Design the last pinion of a microscope's fine-focus train: 18 teeth, module 0.3, 20°, running free on a fixed 2.97 mm post. Heights are from the near face of the output wheel. That wheel has 66 teeth, lies 12.6 mm off the post and is 5 mm wide. The post's shoulder is at −0.2. A 2 mm thick brass wheel with a 4.5 mm bore must be fixed to the pinion from 10.65 to 12.65, and the next gear begins at 12.7. In between, the pinion runs through an 8 mm hole. If a user forces the coarse knob at its stop, the output wheel's teeth see 111 N. Lightly greased; 1,000 a year.

The forced knob decides the material. At 111 N over 5 mm of face, with a form factor of 0.29, the tooth stress is 111 / (5 × 0.3 × 0.29) = 255 MPa. That is too much for comfort in brass, so I use heat-treated 42CrMo4, blackened.

The pinion is 12.8 mm long, from −0.15 to 12.65, which leaves 0.05 mm of end clearance at each side. Teeth run over the first 10.8 mm, so they cover the output wheel fully and form the shoulder against which the brass wheel is pressed.

The wheel's seat is 4.53 mm, for a press fit in 4.5. It is also smaller than the 4.65 mm root diameter, so the hob can run out over it without marking it. A reamed 3 mm bore along the whole length guides the pinion on its post and leaves 0.8 mm of metal under the teeth.

The part in build123d (millimetres):

```python
"""Output pinion. z = 0 lies 8.25 mm above the near face of the output wheel."""

from math import acos, cos, pi, radians, sin, tan
from build123d import *

FINE_M = 0.3
SMALL_Z = 18
BACKLASH = 0.12
STAGE_PITCH = 2.4
SLEEVE_END = 73.5
GEARS_AT = 81.8
OUTPUT_AT = SLEEVE_END + 0.05
CUT = Mode.SUBTRACT
TOP_END = (Align.CENTER, Align.CENTER, Align.MAX)
UP = (0, 0, 1)


def holes(d, depth, places, head=None, sink=False):
    """Holes that go down from each place; head: a counterbore's size and depth; sink: for a countersunk screw."""
    with Locations(*places):
        Cylinder(d / 2, depth, align=TOP_END, mode=CUT)
        if head:
            Cylinder(head[0] / 2, head[1], align=TOP_END, mode=CUT)
        if sink:
            Cone(d / 2, sink / 2, (sink - d) / 2, align=TOP_END, mode=CUT)


def turn(*outline, edge=0.3, mode=Mode.ADD):
    """Revolves an outline of (diameter, z), with its outside corners broken."""
    points = [Vector(d / 2, z) for d, z in outline]
    way = sum(a.cross(b).Z for a, b in zip(points, points[1:] + points[:1]))
    broken = []
    for a, b, c in zip(points[-1:] + points, points, points[1:] + points[:1]):
        u, v = a - b, c - b
        sharp = edge and b.X and v.cross(u).Z * way > 0 and u.get_angle(v) < 100 and min(u.length, v.length) > 2.5 * edge
        broken += [b + u.normalized() * edge, b + v.normalized() * edge] if sharp else [b]
    with BuildSketch(Plane.XZ) as s:
        Polygon(*(broken if way > 0 else broken[::-1]), align=None)
    revolve(s.sketch, Axis.Z, mode=mode)


def stepped(start, outside, inside=(), edge=0.3):
    """A turned body from start upward; outside and inside list each (diameter, z where it ends)."""
    def side(steps):
        return [p for (d, z), z0 in zip(steps, [start] + [z for _, z in steps]) for p in ((d, z0), (d, z))]
    turn(*side(outside), *side(inside or [(0, outside[-1][1])])[::-1], edge=edge)


def teeth(module, count, z0, z1):
    """An involute gear with a tooth on +x."""
    pitch, pressure = module * count / 2, radians(20)
    base, root, tip = pitch * cos(pressure), pitch - 1.25 * module, pitch + module
    def flank(r, s):
        a = acos(min(base / r, 1))
        half = (pi / 2 - BACKLASH) * module / (2 * pitch) + tan(pressure) - pressure - tan(a) + a
        return Vector(r * cos(half), s * r * sin(half))
    low = max(base, root)
    rise, fall = ([flank(r, s) for r in (root, low, (low + tip) / 2, tip)] for s in (-1, 1))
    tooth = [Edge.make_three_point_arc(*rise[1:]), Edge.make_line(rise[3], fall[3]), Edge.make_three_point_arc(*fall[:0:-1]),
             Edge.make_line(fall[0], rise[0].rotate(Axis.Z, 360 / count)), *(Edge.make_line(*f[:2]) for f in (rise, fall) if low > root)]
    outline = Wire([e.rotate(Axis.Z, 360 * k / count) for k in range(count) for e in tooth])
    extrude(Pos(0, 0, z0) * Face(outline), z1 - z0, dir=UP)


start = OUTPUT_AT - 0.15 - GEARS_AT

with BuildPart() as p:
    teeth(FINE_M, SMALL_Z, start, STAGE_PITCH)
    stepped(STAGE_PITCH, [(4.53, STAGE_PITCH + 2)], edge=0)
    holes(3, STAGE_PITCH + 2 - start, [Pos(0, 0, STAGE_PITCH + 2)])

result = p.part
```
